Two of a mini quadcopter's four rotors turn anticlockwise seen from above, and each must lift 0.12 N in a hover at no more than 0.6 mN·m, and run at up to 28,500 rpm. Taking the motor's front face as zero height, the plain shaft is 1.00 mm across and ends at 5.0 mm, the motor's housing rises to 1.2 mm round a 5.6 mm hole, and the folded aircraft's body rises to 2.2 mm where the blades pass over it; neighbouring rotor axes are 79 mm apart and the discs may span 145 mm in all. It will hit furniture, it has to stay on the shaft without glue, and 200,000 are needed each year.

Blades that meet furniture should bend rather than snap, which points to PP, moulded in one piece with the hub.

The diameter is 49 mm. That spans 79 + 49 = 128 mm and leaves 30 mm between neighbouring discs. The blades are up to 8.2 mm wide seen from above. Their angle falls from 22° at 7.5 mm radius to 10° at the tip, because the tip moves faster: 73 m/s at full speed. The section is a cambered aerofoil with 0.25 mm edges and a spine of 0.8 mm over most of its length, thick enough for PP to fill.

The hub is 4.1 mm across, and the first blade sections blend into it. Its bore has three flats that each press 0.05 mm into the shaft, so the grip depends less on an exact bore than a round press fit would. The bore is 4 mm deep, and the shaft's end stops on its floor. This sets the hub 1 mm above the motor and the blades clear of the body.

The part in CadQuery (millimetres):

```python
"""Propeller CCW. Heights are taken from the floor under the standing aircraft: the motor's front face, the brief's zero, lies at z = 33.3."""

import math
import cadquery as cq

DRAFT = 1.0  # degrees, on outer faces
PLAY = 0.1  # a side, where mouldings run on each other
POD_ROOF = 33.5
SHAFT_D = 1.0
SHAFT_OUT = 5
MOTOR_FACE = POD_ROOF - 2 * PLAY
PROP_R, HUB_R, HUB_BOTTOM, HUB_TOP, HUB_DOME = 24.5, 2.05, 34.3, 40.4, 1.2
HUB_DIMPLE_D, HUB_DIMPLE_DEPTH = 1, 0.4  # sinks the gate's scar
HUB_BORE, HUB_FLAT = SHAFT_D + 0.06, SHAFT_D / 2 - 0.05  # three flats in a free bore grip the shaft
BLADE_EDGE, BLADE_CAMBER = 0.25, 0.02  # the edges' thickness; the mean line falls by the camber times the square of the reach
BLADE_SECTION = [(0, 0), (0.03, 0.65), (0.1, 0.95), (0.4, 1), (0.8, 0.95), (0.93, 0.62), (1, 0)]  # share of the chord from the nose, and of the swell over the edges' thickness
BLADE_ROWS = [  # radius, height, blade angle, reach ahead of and behind the blade's axis, thickness; the first rows blend into the hub. The spine is as thick as PP needs to fill
    (0.8, 37.6, 35, 1.6, 1.6, 2.4), (2, 37.6, 32, 1.9, 2, 1.4), (3.3, 37.6, 29, 2.3, 2.4, 1), (5, 37.6, 25, 2.7, 3, 0.85), (7.5, 37.6, 22, 3.2, 3.6, 0.85),
    (10, 37.6, 20, 3.5, 4, 0.8), (12.5, 37.7, 18, 3.7, 4.3, 0.8), (15, 37.8, 16, 3.8, 4.4, 0.8), (17.5, 37.9, 14.5, 3.7, 4.3, 0.8), (19.8, 38.1, 13, 3.4, 4, 0.8),
    (21.7, 38.2, 12, 2.9, 3.4, 0.8), (23.1, 38.2, 11, 2.1, 2.6, 0.8), (24, 38.3, 10.5, 1.2, 1.6, 0.7), (PROP_R, 38.3, 10, 0.2, 0.6, 0.5)]


def lean(height, angle=DRAFT):
    """How far a face with that draft leans over a height."""
    return abs(height) * math.tan(math.radians(angle))


def turned(*profile):
    """A solid of revolution about z, from (radius, height) points."""
    return cq.Workplane("XZ").polyline(profile).close().revolve(360, (0, 0, 0), (0, 1, 0))


def post(radius, z0, z1, angle):
    """A round post that has its radius at z0 and narrows toward z1."""
    return turned((0, z0), (radius, z0), (radius - lean(z1 - z0, angle), z1), (0, z1))


def mean_line(row, ahead):
    """The point (y, z) of a blade's mean line that far ahead of its axis."""
    _, z, angle, *_ = row
    return ahead, z + ahead * math.tan(math.radians(angle)) - BLADE_CAMBER * ahead ** 2


def blade():
    """A cambered aerofoil that thins to both edges and to the tip."""
    sections = []
    for row in BLADE_ROWS:
        radius, _, _, ahead, behind, thickness = row
        line = [(*mean_line(row, ahead - share * (ahead + behind)), BLADE_EDGE + swell * (thickness - BLADE_EDGE)) for share, swell in BLADE_SECTION]
        upper, lower = ([(y, z + way * thick / 2) for y, z, thick in line] for way in (1, -1))
        knots = list(range(len(line)))
        section = (
            cq.Workplane("YZ", origin=(radius, 0, 0))
            .spline(upper, parameters=knots)
            .lineTo(*lower[-1])
            .spline(lower[::-1], parameters=knots)
            .close()
        )
        sections.append(section.val())
    return cq.Workplane(obj=cq.Solid.makeLoft(sections))


def make_propeller_ccw():
    """The two hands are mirror images: each diagonal takes one, or the aircraft could not hold its heading"""
    waist = BLADE_ROWS[0][1]
    hub = turned((0, HUB_BOTTOM), (HUB_R - lean(waist - HUB_BOTTOM), HUB_BOTTOM), (HUB_R, waist), (HUB_R - lean(HUB_TOP - waist), HUB_TOP), (0, HUB_TOP))
    hub = hub.faces(">Z").edges().fillet(HUB_DOME)
    wing = blade()
    prop = hub.union(wing).union(wing.rotate((0, 0, 0), (0, 0, 1), 180))

    depth = MOTOR_FACE + SHAFT_OUT - HUB_BOTTOM  # the shaft's end stops on the floor of the bore
    floor = cq.Workplane("XY", origin=(0, 0, HUB_BOTTOM))
    flats = floor.polygon(3, 2 * HUB_FLAT / math.cos(math.pi / 3)).extrude(depth)
    bore = floor.circle(HUB_BORE / 2).extrude(depth).intersect(flats)
    lead_in = turned((0, HUB_BOTTOM), (HUB_BORE / 2 + 0.25, HUB_BOTTOM), (HUB_FLAT - 0.05, HUB_BOTTOM + 0.4), (0, HUB_BOTTOM + 0.4))
    dimple = post(HUB_DIMPLE_D / 2, HUB_TOP, HUB_TOP - HUB_DIMPLE_DEPTH, 3)
    return prop.cut(bore).cut(lead_in).cut(dimple)


result = make_propeller_ccw()
```
